- Middle gear of a toy car's wheel drive, free on a fixed 1.0 mm steel pin. Two go into each of 200,000 cars a year.
- Heights run from the thrust pad round the pin's foot. The pad is 2.5 mm across, and a fixed boss limits the gear at 3.9 mm.
- Driven by a nylon pinion: 9 teeth, module 0.3, shift +0.4, axis 5.85 mm away, heights −0.4 to 1.95. A larger wheel on that pinion's foot fills the space below −0.4.
- Drives a nylon wheel: 30 teeth, module 0.4, shift −0.4, axis 8.0 mm away, heights 1.95 to 3.7. Below 1.95 that wheel has a hub 5.6 mm across.
- Ratios: 10:3 in, 3:1 out. All teeth 20°.
- Load: 1,200 rpm; 2.0 N on the output teeth at the motor's current limit, both ways.
- Greased.

Both neighbours are nylon, so acetal gives each mesh an unlike pair, and it slides well on the steel pin. Wheel and pinion are one moulding with both sets of teeth in the same mould half, which keeps them true to each other.

The ratios give 30 teeth of module 0.3 below and 10 of module 0.4 above. The wheel is 1.3 mm thick and reaches 4.71 mm from the pin, 0.49 mm short of the output wheel's hub. The pinion is 2.3 mm long and covers its mate's whole face.

Ten teeth are few, so they are shifted out by 0.4. With 2.0 N at a tooth's tip, the root sees about 16 MPa over the 1.75 mm that meshes. The bore has 0.12 mm of play, and the gear is 3.6 mm long, which leaves 0.3 mm of end play in all.

The part in FreeCAD (millimetres):

```python
"""Second gear. Z runs up the pin, wheel end first; the thrust pad, height 0 in the brief, is at z = 10.9, and the gear is drawn 0.1 above it."""

import math
import FreeCAD as App
import Part
from FreeCAD import Vector

DRAFT = 0.7
RUN_PLAY = 0.12
FINE, COARSE, SHIFT, BACKLASH = 0.3, 0.4, 0.4, 0.05  # modules, profile shift and what the wheels' teeth are thinned by
FIRST_WHEEL = 27
SECOND_WHEEL = 30
SECOND_PINION = 10
LEVEL_2 = 11
GEAR_TOP = 14.6
FACE_W = 1.3
GEAR_PIN_D = 1
LEAD_IN = 0.4


def polar(r, degrees):
    return Vector(r * math.cos(math.radians(degrees)), r * math.sin(math.radians(degrees)), 0)


def post(at, d, z0, z1, draft=DRAFT):
    """A round boss or hole, d across at z0, that widens toward z1."""
    base, axis, height = Vector(*at, z0), Vector(0, 0, z1 - z0), abs(z1 - z0)
    if not draft:
        return Part.makeCylinder(d / 2, height, base, axis)
    return Part.makeCone(d / 2, d / 2 + height * math.tan(math.radians(draft)), height, base, axis)


def lead_in(at, d, mouth, floor):
    """A cone of 45 degrees that opens a hole of d toward its mouth."""
    return post(at, d, floor, mouth, 45)


def tip_radius(module, teeth):
    return module * (teeth / 2 + (1.1 - SHIFT if teeth >= FIRST_WHEEL else 1 + SHIFT))


def toothed(module, teeth, z0, z1):
    """Involute teeth, 20 degrees; pinions are shifted out and wheels in. One tooth points along X."""
    wheel = teeth >= FIRST_WHEEL
    shift, pressure = -SHIFT if wheel else SHIFT, math.radians(20)
    pitch = module * teeth / 2
    base, root, tip = pitch * math.cos(pressure), pitch - module * (1.4 - shift), tip_radius(module, teeth)
    involute = lambda angle: math.tan(angle) - angle
    thick = module * (math.pi / 2 + 2 * shift * math.tan(pressure)) - BACKLASH * wheel
    half = lambda r: math.degrees(thick / (2 * pitch) + involute(pressure) - involute(math.acos(min(base / r, 1))))
    radii = (base, base + 0.4 * (tip - base), tip)
    edges = []
    for k in range(teeth):
        mid, following = 360 * k / teeth, 360 * (k + 1) / teeth
        rising = [polar(r, mid - half(r)) for r in radii]
        falling = [polar(r, mid + half(r)) for r in radii[::-1]]
        foot = polar(root, mid + half(root))
        edges += [
            Part.LineSegment(polar(root, mid - half(root)), rising[0]).toShape(),
            Part.Arc(*rising).toShape(),
            Part.LineSegment(rising[-1], falling[0]).toShape(),
            Part.Arc(*falling).toShape(),
            Part.LineSegment(falling[-1], foot).toShape(),
            Part.LineSegment(foot, polar(root, following - half(root))).toShape(),
        ]
    profile = Part.Face(Part.Wire(edges))
    profile.translate(Vector(0, 0, z0))
    return profile.extrude(Vector(0, 0, z1 - z0))


def gear_bore(level):
    bore = post((0, 0), GEAR_PIN_D + RUN_PLAY, level, GEAR_TOP, 0)
    return bore.fuse(lead_in((0, 0), GEAR_PIN_D, level, level + LEAD_IN / 2))


gear = toothed(FINE, SECOND_WHEEL, LEVEL_2, LEVEL_2 + FACE_W)
gear = gear.fuse(toothed(COARSE, SECOND_PINION, LEVEL_2 + FACE_W, GEAR_TOP))
gear = gear.cut(gear_bore(LEVEL_2))

result = gear.removeSplitter()
Part.show(result)
```
